Please design the cover that shuts a rechargeable pack in on a robot car's deck. The pack is 46 × 42 × 19.6 mm and stands on foam that is 0.7 mm high when pressed.

Datum: deck top under the pack's centre, x along its 46 mm, +y to the tail. Two 2.9 × 9.5 mm tapping screws come up through the 1.5 mm deck at (8, −24.8) and (−2, 24.8). Neighbours leave x = −25.2 to 26, less a 5 mm hexagon post at (25.7, 24.8).

A circuit board lies 24 mm above the deck, with solder tails reaching down to 22.6 mm; they must never touch the pack. The board's one unsupported corner has a 3.2 mm hole at (−2.2, 23.5) and needs holding up against 20 N. Two 1.6 mm battery wires leave at the tail, x = 6. The pack warms up on charge. 10,000 a year.

The cover is a box in ABS, which insulates and stands a warm pack. Its walls are 1.2 mm, with 0.5 mm of play round the pack at the deck. They lean by 0.7° for the mould, and still clear the cells by about 0.25 mm at the roof.

The roof's top is at 21.5 mm: foam, pack and wall. That leaves 1.1 mm under the solder tails, while the foam presses the pack against the roof so that it can't rattle.

The screws lie just outside the box, so two 6.4 mm bosses grow out of its end walls. Their 2.4 mm pilot holes are 9 mm deep for the 8 mm of screw that enters. The tail boss runs on up to 24 mm and carries the board's corner, which saves a separate post. It is cored from above, to keep its wall thin. Less the board's own hole and the part beyond the board's edge, about 8 mm² of the ring at its top bears, so 20 N is only about 2.5 MPa.

A notch 5 mm wide at the foot lets the wires out.

CAD program (build123d, mm):

```python
"""Battery cover. Shuts the pack in on the deck, and keeps it off the controller's pins; the tail boss rises to carry that board's free corner."""

from math import pi, radians, sin, tan
from build123d import *

DRAFT, CORE_DRAFT = 0.7, 0.55  # degrees, on moulded walls and on shafts and bores
PLATE_GAP = 24
SIDE_HOLE_X = 20
TAIL_HOLE_Y = 19.8
NOSE_SLOT = (10, -32.5, 15)
CELL_D = 10.5
CELL_ROWS = (4, 3)
BATTERY_L = 46
BATTERY_AT = (-18, -5)
BATTERY_W, BATTERY_H = CELL_ROWS[0] * CELL_D, CELL_D * (1 + sin(pi / 3))
BATTERY_PAD, PAD_SQUEEZE = (24, 20, 1), 0.3  # the foam presses the pack against the cover's roof
COVER_WALL, COVER_PLAY, COVER_CORNER = 1.2, 0.5, 2.5
COVER_H = BATTERY_PAD[2] - PAD_SQUEEZE + BATTERY_H + COVER_WALL
COVER_PILOT = 2.4
COVER_BOSS_D = 6.4
COVER_BOSS_H = 9
COVER_CORE_D = 3.4
COVER_SCREWS = [(-NOSE_SLOT[0], 2 * BATTERY_AT[1] - TAIL_HOLE_Y), (-SIDE_HOLE_X, TAIL_HOLE_Y)]  # from below, through a slot and a hole of the deck
LEAD_X, LEAD_NOTCH = -12, (5, 4.5)
UP = (Align.CENTER, Align.CENTER, Align.MIN)
DOWN = (Align.CENTER, Align.CENTER, Align.MAX)


def posts(places, d, z, height, draft=DRAFT):
    """Drafted round bosses or core holes that start at z and narrow as they go."""
    with BuildPart() as bosses:
        with Locations(*[(x, y, z) for x, y in places]):
            tip = d / 2 - abs(height) * tan(radians(draft))
            if tip == d / 2:
                Cylinder(tip, abs(height), align=UP if height > 0 else DOWN)
            elif height > 0:
                Cone(d / 2, tip, height, align=UP)
            else:
                Cone(tip, d / 2, -height, align=DOWN)
    return bosses.part


COVER_W, COVER_L = (size + 2 * (COVER_PLAY + COVER_WALL) for size in (BATTERY_L, BATTERY_W))
COVER_BOSSES = [(x - BATTERY_AT[0], y - BATTERY_AT[1]) for x, y in COVER_SCREWS]


def cover_block(inset):
    """The cover's outside (inset 0), or the room in it."""
    with BuildPart() as block:
        with BuildSketch():
            RectangleRounded(COVER_W - 2 * inset, COVER_L - 2 * inset, COVER_CORNER - inset)
        extrude(amount=COVER_H - inset, taper=DRAFT)
        fillet(block.edges().group_by(Axis.Z)[-1], 0.6 + COVER_WALL - inset)
    return block.part


def lead_notch():
    with BuildPart() as notch:
        with BuildSketch(Plane.XZ.offset(-COVER_L / 2)) as gap:
            with Locations((LEAD_X - BATTERY_AT[0], 0)):
                Trapezoid(*LEAD_NOTCH, 85, align=(Align.CENTER, Align.MIN))
            fillet(gap.vertices().group_by(Axis.Y)[-1], 1)
        extrude(amount=COVER_WALL + COVER_PLAY, both=True)
    return notch.part


nose, tail = COVER_BOSSES
with BuildPart() as cover:
    add(cover_block(0))
    add(posts([nose], COVER_BOSS_D, 0, COVER_BOSS_H))
    add(posts([tail], COVER_BOSS_D, 0, PLATE_GAP))
    add(cover_block(COVER_WALL), mode=Mode.SUBTRACT)
    add(posts(COVER_BOSSES, COVER_PILOT, 0, COVER_BOSS_H, CORE_DRAFT), mode=Mode.SUBTRACT)
    add(posts([tail], COVER_CORE_D, PLATE_GAP, COVER_BOSS_H - PLATE_GAP), mode=Mode.SUBTRACT)
    chamfer(cover.edges().group_by(Axis.Z)[0].filter_by(lambda e: e.is_closed), 0.4)
    add(lead_notch(), mode=Mode.SUBTRACT)

result = cover.part
```
